The front of a 400 A fuse switch is also its moving part: it carries three fuses into and out of their contacts. Sizes are in mm, y up from the switch's middle, z from the base's back.

- Fuses at x 0 and ±65, centred at y -1, front at z 88. Grip lugs 62 apart inside, 2.5 thick; necks 6 wide, heads 20 wide from z 90 to 100. Fuses go in and out by hand and must not drop out.
- Drag: up to 216 N a fuse; at most 350 N by hand.
- Pivots in the base: y -122, z 58, in channels at x ±89 to 100.6; 7 across y, with flats 4.5 apart across z.
- Base rim at z 80. Bridges, underside z 76, reach up to y -88 and stop the swing at 50 degrees; only there may it lift off, upward. Gates in the same channels, y -53.7 to -49.7 at the foot and up to z 56.2, hold the arms down until then.
- Walls between poles reach z 100, at x ±30.7 to 34.3. Beside them, slots for fins at x ±34.3 to 40.3, y 39.5 to 117.3, are free down to z 20.5.
- A clear window snaps in over the fuses' live lugs: seat at z 110, corners at x ±64, y ±54 and x ±83, y ±41. Its four hooks, 12 wide at x ±83, y ±18, catch at z 97.
- 300 N may be held against the stop.
- 20,000 a year.

The cover insulates, flexes at the fuse clips and takes the pull, so it is moulded in PA6-GF30 V0 with mostly 2.5 mm walls.

The handle bar lies at y 140 to 160, 272 mm from the pivot. The fuses are 121 mm from it, so 3 × 216 N becomes 288 N at the hand.

Two curved arms, 19.5 mm deep, end in hooks with 5.1 mm mouths. These pass the pivot's flats only close to 50 degrees, where they point along y. At the stop, 300 N on the handle loads the arms through a short lever, so each has a rib across its elbow, an R20 heel and a thickened root.

Each fuse hangs in two keyholes. It slides 8.5 mm past two nibs on fingers 2.4 mm thick, which give way by 0.7 mm, about 1 % strain.

Barriers reach down to z 89 and overlap the base's walls by 11 mm. Fins beside the upper contacts part the arcs of neighbouring poles.

CAD program (CadQuery, mm):

```python
"""Cover."""

import cadquery as cq
from math import asin, atan2, cos, hypot, radians, sin, tan

DRAFT, WALL, PLAY, INSIDE_R = 0.5, 2.5, 0.3, 1
SLOPE = tan(radians(DRAFT))
PITCH = 65
POLES, ENDS = (-PITCH, 0, PITCH), (-1, 1)
FUSE_H = 61
FUSE_MID = 57.5
LUG_Y, LUG_Z, LUG_W, LUG_NECK = (31, 33.5), (90, 100), 20, 6
LUG_SCATTER = 2.5  # the standard's tolerance on the lugs' spacing
FUSE_Y = -1  # the fuses hang just below the middle, as their upper ends swing out further
HALF_W, BASE_Y, RIM = 105, (-131, 125), 80
BRIDGE_UNDER = 76
PIVOT_Y = -122
PIVOT_Z = 58
PIVOT_FLATS = 4.5
HUB_BORE = 7.3
OPEN = 50
ARM_X, ARM_R, ARM_WEB, ARM_FLANGE, HUB_R = (90.5, 99.6), (49, 68.5), 4.5, 4, 8.5
STOP_Y, ELBOW_R, THROAT_L = -99, 7, 6  # spoke, its stop face and the hook's mouth
HUB_SHOULDER, HEEL_R = (7, 16), 20  # the shoulder, from the pivot, backs the hook's front lip
BRACE_AT, BRACE_L, BRACE_LEAN = (45, 9), 22, 55  # a rib across the arm's channel at the elbow, from the pivot
SPOKE_BACK = BRIDGE_UNDER - (ARM_R[1] - ARM_R[0])
ARM_BEVEL = 1.5
KNOBS, KNOB_D = [(64, 11), (65, -1)], 5  # in the arm's channel, from the pivot
HOOK_T = 2
HOOK_W = 12
COVER_DRAFT, COVER_SIDE, EDGE_R, BAR_R, CORNER_R = 1, 3.1, 3, 2, 15
COVER_PLAN = [(79, -91), (104.5, -76), (104.5, 142), (78, 160)]
CROWN_Z, CROWN_X, CROWN_R, SHOULDER, ARCH_Y, ARCH_R = 115.5, 79, 30, 20, 60, 2100
BAR_PLAN, PAST_BAR = [(77, 140), (104.5, 118), *COVER_PLAN[2:]], 200
BAR_Z, BAR_X, BAR_RIB_Y, BAR_RIB_X = (106, 118.5), 75, (149, 150.5), (0, 15, 30)
GRIP_HALF, GRIP_Y, GRIP_LAND, GRIP_R, CROSS_WALL_Y = 50, 127.5, 6, 4, (124.5, 127)
TUBE_AT, TUBE_D, TUBE_BORE, PEG_AT, PEG_D = (86.5, 135), 8.5, 5, (96.5, 70), 4.5
TAB_X, TAB_Y, TAB_T, TAB_END, TAB_EYE = (95.5, 99.5), (24, 33), 3, 68, 3
RIM_NOTCH_Y, RIM_NOTCH = (-35, 24), 1.5
RECESS_X, RECESS_Y, RECESS_Z = 93.5, (-78, -55), (83, 101)
ROOT_Y, ROOT_R = RECESS_Y[1] + WALL, 6  # the arm's back runs into the recess's end wall, and that is rounded into the side
SEAL_SLOT = [(82, 57), (96, 57), (96, 67), (93, 67), (93, 60), (82, 60)]
BARRIER_X, FIN_Y, FIN_END, FIN_R, FIN_RAKE, FIN_RIB = (35.4, 38.6), (47.5, 115.5), 23, 14, 5, (74, 52)
SEAT_Z, BAND_Y, BAND_Z, TROUGH_HALF, TROUGH_Y = 110, 20, 104, 12.2, 44
SLIDE, FINGER_ROOT, FINGER_W, FINGER_SLIT, NIB, NIB_LAND, NIB_RAMP = 8.5, 19, 2.4, 1.2, 0.7, 1, 40  # fuse clips
CLIP_Z, TROUGH_Z = LUG_Z[0] - 0.2, FUSE_MID + FUSE_H / 2 + 0.2 + WALL  # the floor is sunk to CLIP_Z under the lugs' heads
WINDOW_PLAN = [(64, -54), (83, -41), (83, 41), (64, 54)]
WINDOW_R = 8
WINDOW_HOOK_Y = 18
WINDOW_CATCH_Z = 97
LENS = (37, 16)


def about(middle, half):
    return middle - half, middle + half


def both_sides(points):
    return [*points, *[(-x, y) for x, y in reversed(points)]]


def turned(points, angle):
    """The points, turned about the origin."""
    c, s = cos(radians(angle)), sin(radians(angle))
    return [(x * c - y * s, x * s + y * c) for x, y in points]


def nearest(x, y):
    return cq.selectors.NearestToPointSelector((x, y, 0))


def outline(points, radius=0, grow=0):
    """A polygon with rounded corners, made larger all round by grow."""
    wire = cq.Wire.makePolygon([cq.Vector(x, y, 0) for x, y in points], close=True)
    if grow:
        wire = wire.offset2D(grow, "intersection")[0]
    shape = cq.Sketch().face(wire)
    if radius:
        shape = shape.vertices().fillet(radius + grow).reset()
    return shape


def drafted(sketch, z, taper=DRAFT):
    """Extrudes a sketch from z[0], where it has its size, to z[1], narrowing by the draft."""
    solid = cq.Workplane().placeSketch(sketch).extrude(abs(z[1] - z[0]), taper=taper)
    if z[1] < z[0]:
        solid = solid.mirror("XY")
    return solid.translate((0, 0, z[0]))


def block(x, y, z, taper=DRAFT, radius=0):
    (x0, x1), (y0, y1) = sorted(x), sorted(y)
    return drafted(outline([(x0, y0), (x1, y0), (x1, y1), (x0, y1)], radius), z, taper)


def post(at, d, z):
    return drafted(cq.Sketch().circle(d / 2), z).translate((*at, 0))


def sideways(part):
    """Turns a part so that its x, y and z run along Y, Z and X."""
    return part.rotate((0, 0, 0), (1, 1, 1), 120)


def roof(top, flat):
    """Section of the cover's front: level in the middle, with a shoulder at each side."""
    reach = HALF_W + 5
    section = outline(both_sides([(reach, RIM / 2), (reach, top - (reach - flat) * tan(radians(SHOULDER))), (flat, top)]))
    return section.vertices(">Y").fillet(CROWN_R).reset()


def finger_room(top=BAR_Z[0]):
    """The room behind the handle bar."""
    return block(about(0, GRIP_HALF), (BAR_PLAN[0][1], PAST_BAR), (RIM, top), COVER_DRAFT)


def hand_opening(inset):
    """The opening under the handle bar, with a scoop at 45 degrees."""
    foot, land, low, high = GRIP_Y - inset, RIM + GRIP_LAND - inset / 2, RIM - 1, BAR_Z[1] + 2 * GRIP_R
    scoop = outline([(foot, low), (PAST_BAR, low), (PAST_BAR, high), (foot - high + land, high), (foot - 0.1, land)])
    scoop = scoop.vertices(nearest(foot - 0.1, land)).fillet(2 * GRIP_R - inset).reset()
    room = (
        cq.Workplane("YZ", origin=(-HALF_W, 0, 0))
        .placeSketch(scoop)
        .extrude(2 * HALF_W)
        .intersect(block(about(0, GRIP_HALF + 1 + inset), (0, PAST_BAR), (high, low), COVER_DRAFT))
    )
    return (
        room.edges()
        .filter(lambda e: abs(e.Center().x) > 1 and e.Center().y < GRIP_Y and low + 1 < e.Center().z < high - 1)
        .fillet(GRIP_R + inset)
    )


def front_edges(part):
    return part.edges().filter(lambda e: e.BoundingBox().zmin > RIM + 1)


def cover_form(inset):
    """The solid body of the cover, or, with an inset, the room inside it."""
    side, height = inset and COVER_SIDE, (RIM, BAR_Z[1] + 1)
    arch_z = CROWN_Z - ARCH_R

    bar_plan = outline(both_sides(BAR_PLAN), grow=-side)
    for x, y in both_sides(BAR_PLAN):
        radius = CORNER_R if (abs(x), y) in COVER_PLAN else EDGE_R + 1
        bar_plan = bar_plan.vertices(nearest(x, y)).fillet(radius - side).reset()
    bar = drafted(bar_plan, height, COVER_DRAFT).intersect(
        cq.Workplane("XZ").placeSketch(roof(BAR_Z[1] - inset, BAR_X - inset / 4)).extrude(-PAST_BAR)
    )
    if inset:
        bar = bar.cut(hand_opening(inset).cut(finger_room(height[1])))
    else:
        bar = front_edges(bar).fillet(BAR_R)
    bar = bar.cut(finger_room())

    form = (
        cq.Workplane("XZ", origin=(0, ARCH_Y, 0))
        .placeSketch(roof(CROWN_Z - inset, CROWN_X - inset / 4))
        .revolve(20, (0, arch_z, 0), (1, arch_z, 0))
        .rotate((0, ARCH_Y, arch_z), (1, ARCH_Y, arch_z), -10)
        .intersect(drafted(outline(both_sides(COVER_PLAN), CORNER_R, -side), height, COVER_DRAFT))
    )
    if not inset:
        form = front_edges(form).fillet(EDGE_R)
    form = form.cut(hand_opening(inset)).union(bar)
    # window seat, and the troughs whose floors hold the fuses' lugs
    form = form.cut(drafted(outline(both_sides(WINDOW_PLAN), WINDOW_R, PLAY + inset), (height[1], SEAT_Z - inset)))
    form = form.cut(block(about(0, PITCH), about(0, BAND_Y + inset), (SEAT_Z, BAND_Z - inset)))
    for x in POLES:
        form = form.cut(
            block(about(x, TROUGH_HALF + inset), about(0, TROUGH_Y + inset), (SEAT_Z, TROUGH_Z - inset), radius=INSIDE_R + inset)
        )
    return form


def between_arms():
    return block(about(0, ARM_X[0] + RIM * SLOPE), (2 * PIVOT_Y, 0), (0, CROWN_Z))


def hub_tangent(point, side, radius=HUB_R):
    """Where a line from the point touches the hub, or another circle round the pivot."""
    rise = atan2(point[1], point[0]) - side * asin(radius / hypot(*point))
    return -side * radius * sin(rise), side * radius * cos(rise)


def plate(sketch):
    return cq.Workplane().placeSketch(sketch).extrude(1)


def disc(radius):
    """A plate round the pivot, with its seam clear of the arm's arcs."""
    return cq.Workplane().transformed(rotate=(0, 0, -90)).circle(radius).extrude(1)


def hinge_arm():
    """An arc round the pivot and a cranked spoke to the hook. With the cover open, the spoke stands upright between
    bridge and gate and the mouth looks down."""
    along, up, heel = STOP_Y - PIVOT_Y, BRIDGE_UNDER - PIVOT_Z, SPOKE_BACK - PIVOT_Z
    reach, throat = 2 * ARM_R[1], PIVOT_FLATS / 2 + PLAY
    front, back = hub_tangent(HUB_SHOULDER, 1), hub_tangent((along, heel), -1)
    sector = turned([front, back, (along, heel), (reach, heel), (front[0], reach)], -OPEN)
    crook = turned([front, HUB_SHOULDER, (along, up), (reach, up), (-reach, reach)], -OPEN)
    mouth = turned(both_sides([(throat, 0), (throat, THROAT_L), (throat + HUB_R, THROAT_L + HUB_R)]), 90 - OPEN)

    def side_view(inset):
        top = RIM + PLAY - inset / 4 - PIVOT_Z
        root = (ROOT_Y - PIVOT_Y - inset, top)
        view = (
            disc(ARM_R[1] - inset)
            .union(plate(outline([(0, 0), hub_tangent(root, -1, ARM_R[1] - inset), root, (0, top)])))
            .intersect(plate(outline(sector, grow=-inset)))
            .cut(disc(ARM_R[0] + inset).intersect(plate(outline(crook, grow=inset))))
            .cut(plate(outline([(-reach, top), (reach, top), (reach, top + ARM_R[1]), (-reach, top + ARM_R[1])])))
        )
        view = (
            view.edges("|Z")
            .filter(lambda e: abs(hypot(e.Center().x, e.Center().y) - ARM_R[0] - inset) < 1 and e.Center().y < 0)
            .fillet(ELBOW_R + inset)
        )
        if inset:
            brace = (
                cq.Workplane()
                .transformed(rotate=(0, 0, -OPEN))
                .center(*BRACE_AT)
                .transformed(rotate=(0, 0, -BRACE_LEAN))
                .rect(BRACE_L, WALL)
                .extrude(1)
            )
            view = (
                view.edges("|Z")
                .edges("<Y")
                .fillet(inset)
                .cut(disc(HUB_R))
                .cut(cq.Workplane().pushPoints(KNOBS).circle(KNOB_D / 2).extrude(1))
                .cut(brace)
            )
        else:
            view = view.edges("|Z").edges(nearest(*sector[2])).fillet(HEEL_R).union(disc(HUB_R))
        shape = cq.Sketch()
        for face in view.faces("<Z").vals():
            shape = shape.face(face.outerWire())
        return shape

    arm = (
        drafted(side_view(0), ARM_X)
        .faces(">Z")
        .edges("not >Y")
        .chamfer(ARM_BEVEL)
        .cut(drafted(side_view(ARM_FLANGE), (ARM_X[1], ARM_X[0] + ARM_WEB)))
        .cut(cq.Workplane().circle(HUB_BORE / 2).extrude(HALF_W))
        .cut(drafted(outline(mouth), ARM_X[::-1]))
    )
    return sideways(arm).translate((0, PIVOT_Y, PIVOT_Z)).cut(between_arms())


def corner_recess():
    """Cores out the root of a hinge arm from the side."""
    return sideways(block(RECESS_Y, RECESS_Z, (HALF_W + 5, RECESS_X)))


def fuse_clip():
    """Two keyholes for NH2 grip lugs. The lower lug floats; the upper one's neck sits between a tongue and two springy nibs."""
    neck, mouth, ramp = LUG_NECK / 2 + 0.2, LUG_Y[0] + SLIDE, LUG_Y[1] + PLAY
    crest = LUG_NECK / 2 - NIB
    land = ramp + (neck - crest) / tan(radians(NIB_RAMP))
    floor, low = (0, WALL), -LUG_Y[1] - LUG_SCATTER - 1
    clip = cq.Workplane().center(0, -FUSE_Y).slot2D(LENS[0] - 5, LENS[1], 90).extrude(WALL)
    for end, scatter in zip(ENDS, (LUG_SCATTER, 0)):
        lug_y = about(SLIDE + end * sum(LUG_Y) / 2, (LUG_Y[1] - LUG_Y[0] + 1.5) / 2 + scatter)
        clip = clip.union(block(about(0, (LUG_W + 1) / 2), lug_y, floor, taper=0))
    fingers = [(neck, FINGER_ROOT), (neck, ramp), (crest, land), (crest, land + NIB_LAND), (neck, mouth)]
    clip = (
        clip.union(block(about(0, neck), (low, low + SLIDE + 1), floor, taper=0))
        .union(drafted(outline(both_sides(fingers)), floor, taper=0))
        .cut(block(about(0, neck - FINGER_SLIT), (FINGER_ROOT, LUG_Y[0] - 0.1), floor, taper=0))
    )
    for side in ENDS:
        slit_x = about(side * (neck + FINGER_W + FINGER_SLIT / 2), FINGER_SLIT / 2)
        clip = clip.union(block(slit_x, (FINGER_ROOT, mouth), floor, taper=0))
    return clip


inside = cover_form(WALL)
down, nook = (BAR_Z[1], RIM), (TAB_X[1], RECESS_Y[1] + COVER_SIDE)

# the side is thicker where the arm bends it
root = outline([(ARM_X[0] - 1, BASE_Y[0]), (HALF_W, BASE_Y[0]), (HALF_W, 0), (nook[0], 0), nook, (ARM_X[0] - 1, nook[1])])
root = root.vertices(nearest(*nook)).fillet(ROOT_R).reset()

ribs = (
    block((GRIP_HALF - 1, HALF_W), CROSS_WALL_Y, down)
    .union(block(BARRIER_X, (BASE_Y[0], GRIP_Y), (down[0], LUG_Z[0] - 1)))
    .union(block(BARRIER_X, (BASE_Y[0], -TROUGH_Y), down))
    .union(block(BARRIER_X, (FIN_Y[0] - 1, GRIP_Y), down))
    .union(drafted(root, down))
    .cut(between_arms().intersect(block((ARM_X[0] - 2, HALF_W), (BASE_Y[0], 0), (0, CROWN_Z))))
    .union(block((PEG_AT[0], HALF_W), about(PEG_AT[1], 1.2), down))
    .union(post(PEG_AT, PEG_D, down))
    .union(post(TUBE_AT, TUBE_D, down))
    .cut(post(TUBE_AT, TUBE_BORE, down[::-1]))
    .union(block(TAB_X, TAB_Y, down))
    .union(block((TAB_X[0] + 1, HALF_W), about(sum(TAB_Y) / 2, 1.2), down))
    .union(block(about(0, GRIP_HALF + 1), BAR_RIB_Y, BAR_Z[::-1]))
)
for x in BAR_RIB_X:
    ribs = ribs.union(block(about(x, 0.8), (BAR_PLAN[0][1], PAST_BAR), BAR_Z[::-1]))
ribs = ribs.union(
    block(about(WINDOW_PLAN[1][0] + 0.2 + WALL / 2, WALL / 2), about(0, WINDOW_HOOK_Y + HOOK_W), (SEAT_Z, WINDOW_CATCH_Z))
).intersect(inside)

# parts the arcs of two poles
blade = outline([(FIN_Y[0], RIM), (FIN_Y[0] + FIN_RAKE, FIN_END), (FIN_Y[1] - FIN_RAKE, FIN_END), (FIN_Y[1], RIM)])
blade = blade.vertices("<Y").fillet(FIN_R).reset()
fin = cq.Workplane("YZ").placeSketch(blade).extrude(HALF_W).intersect(block(BARRIER_X, (0, GRIP_Y), (down[0], 0)))

tab_eye = (
    cq.Workplane("YZ", origin=(sum(TAB_X) / 2 - WALL, sum(TAB_Y) / 2, (RIM + TAB_END) / 2))
    .circle(TAB_EYE / 2)
    .extrude(2 * WALL)
)

cover = (
    cover_form(0)
    .cut(inside)
    .cut(block((TAB_X[1], HALF_W + 1), RIM_NOTCH_Y, (RIM, RIM + RIM_NOTCH)))
    .union(ribs)
    .union(fin)
    .union(hinge_arm())
    .union(block((sum(BARRIER_X) / 2, BARRIER_X[1] + 0.7), about(FIN_RIB[0], 1.2), (CROWN_Z - 1, FIN_RIB[1])))
    .union(block(about(sum(TAB_X) / 2, TAB_T / 2), (TAB_Y[0] + 0.5, TAB_Y[1] - 0.5), (RIM, TAB_END)))
    .cut(tab_eye)
    .cut(corner_recess())
)
clip = fuse_clip()
for x in POLES[1:]:
    cover = cover.cut(clip.translate((x, FUSE_Y, TROUGH_Z - WALL)))
for x in POLES[1:]:
    for track in ((LUG_Y[0] - 0.5, LUG_Y[0] + SLIDE), (-LUG_Y[1] - LUG_SCATTER - 0.5, SLIDE - LUG_Y[1])):
        cover = cover.cut(block(about(x, LUG_W / 2 + 0.5), [FUSE_Y + y for y in track], (TROUGH_Z, CLIP_Z)))
for end in ENDS:
    cover = cover.cut(
        block((WINDOW_PLAN[1][0] - HOOK_T - 1, WINDOW_PLAN[1][0] + 0.4), about(end * WINDOW_HOOK_Y, HOOK_W / 2 + PLAY),
              (CROWN_Z, SEAT_Z - WALL))
    )
right_half = cq.Workplane().box(4 * HALF_W, 4 * HALF_W, 4 * HALF_W, centered=(False, True, True))
cover = cover.intersect(right_half).mirror("YZ", union=True)
cover = cover.cut(drafted(outline(SEAL_SLOT), (CROWN_Z, BAR_Z[0] - 2)))

result = cover
```
